Each rear wheel of a hospital cart has a 15 N m brake that rides on the 16 mm axle and sits in an arch of 54 mm radius, cut in the base's side member. This part keeps the brake from turning and closes the arch from inside.

All positions are from the axle centre. The side member spans 21 to 101 mm above it, with M5 threads 71 mm above, 35 mm ahead and 20 mm behind. A crosspiece begins 35 mm behind, with its underside 21 mm above. The brake has two M5 threads level with the axle, 44 mm ahead and behind. Only 3.5 mm of thickness is free, except at the four screws, whose heads have room. Axle and brake must come away downward. Make 24 a year, for wet floors.

With 3.5 mm of room, this has to be a flat plate: 3 mm steel, laser-cut and zinc-plated. All its loads lie in its own plane. The brake's 15 N m puts 170 N on each of its two screws and 270 N on each of the two in the side member, which are 55 mm apart.

The plate reaches 53 mm ahead of the axle and 79 mm above it, so it overlaps the arch's edge. Behind, it is cut back to 34.7 mm beside the crosspiece and widens to 53 mm below it to reach the rear brake screw. The 0.3 mm gaps are for sealant.

An 18 mm slot, open at the bottom, lets the axle drop out. It touches nothing, so the axle alone centres the brake. For the same reason the brake's M5 screws get 6.6 mm holes.

CAD program (CadQuery, mm):

```python
"""Brake plate. Closes the arch from inside; its ears take the brake's torque. The origin lies on the axle."""

import cadquery as cq

BASE_L = 440
BASE_Z = 110
RAIL_T, RAIL_H, SLOT_PITCH = 20, 80, 20
RAIL_MID = BASE_Z + RAIL_H / 2
INNER_L = BASE_L - 2 * RAIL_T
SLOT_ROWS = [SLOT_PITCH * (k - 1.5) for k in range(4)]
PLATE = 3
EDGE_R = 2
CLEAR = {3: 3.4, 4: 4.5, 5: 5.5, 6: 6.6, 8: 9}
TYRE_D = 178
WHEELBASE = 330
AXLE_Z = TYRE_D / 2
SEAT_D = 16
BRAKE_PCD = 88
ARCH_Y = WHEELBASE / 2
YOKE_W, YOKE_DOWN, YOKE_UP, YOKE_SCREWS, YOKE_SCREW_Z = 106, 10, 79, (-35, 20), RAIL_MID + SLOT_ROWS[2]  # the brake plate, about the axle; only YOKE_SCREW_Z is a height above the floor

half, rear, step = YOKE_W / 2, INNER_L / 2 - ARCH_Y - 0.3, BASE_Z - AXLE_Z - 0.3
plate = (
    cq.Workplane("XY")
    .polyline([(-half, -YOKE_DOWN), (half, -YOKE_DOWN), (half, step), (rear, step), (rear, YOKE_UP), (-half, YOKE_UP)])
    .close()
    .extrude(PLATE / 2, both=True)
    .edges("|Z").edges("<Y or >Y").fillet(EDGE_R)
    .faces(">Z").workplane(origin=(0, 0, 0))
    .pushPoints([(0, -SEAT_D / 2)])
    .slot2D(2 * SEAT_D + 2, SEAT_D + 2, 90)
    .cutBlind(-PLATE)
    .rarray(BRAKE_PCD, 1, 2, 1)
    .hole(CLEAR[6])  # wide for M5, since the axle centres the brake
    .pushPoints([(y, YOKE_SCREW_Z - AXLE_Z) for y in YOKE_SCREWS])
    .hole(CLEAR[5])
)

result = plate
```
